Where a pallet truck's fork meets its upright heel plate, the outer side of the fork would bend the thin plate locally. Design the stiffener that takes this side's load up the plate. Datum: x forward from the chassis rear wall's front face, z from the floor, forks raised.

The heel plate is 6 mm thick, with its front face at x -64, and reaches from z 145 to 850. The fork side with its reinforcement is 18 mm thick, lies behind the plate, and spans z 145 to 205. It brings in a bending moment of about 0.45 kN m. The rear wall's outer face is at x -4, and 25 mm must stay free in front of it so that no finger is crushed. Two per truck, 400 a year.

The stiffener has to stand exactly in line with the fork's side, or the plate between them bends. A 20 mm thick bar covers the 18 mm side with 1 mm over on each face.

Its depth is what resists the moment. From the plate at x -64 to the finger gap at x -29 there are 35 mm, and I use all of it. The bar alone then sees 450,000/(20 × 35²/6) = 110 MPa, before the heel plate helps. That suits S355.

It starts level with the fork's underside at z 145 and runs up to z 588, 443 mm long, so the moment passes into the plate over a long weld. A plain rectangle, laser-cut from 20 mm plate, needs no further machining.

CAD program (CadQuery, mm):

```python
"""Heel post."""

import cadquery as cq

REAR_T = 4
STROKE = 120
FORK_TOP = 85 + STROKE
FORK_DEPTH = 60
FINGER_GAP = 25  # ISO 13854, between the moving fork frame and the rear wall
RIB_X = -REAR_T - FINGER_GAP  # front edge of the flanges, ribs and bars on the heel plate
HEEL_X = -70
HEEL_T = 6
HEEL_POST_T = 20
HEEL_BAR_Z = (270, 588, 838)

bottom = FORK_TOP - FORK_DEPTH
top = HEEL_BAR_Z[1]
back = HEEL_X + HEEL_T

result = (
    cq.Workplane("XY", origin=(back, 0, bottom))
    .box(RIB_X - back, HEEL_POST_T, top - bottom, centered=(False, True, False))
)
```
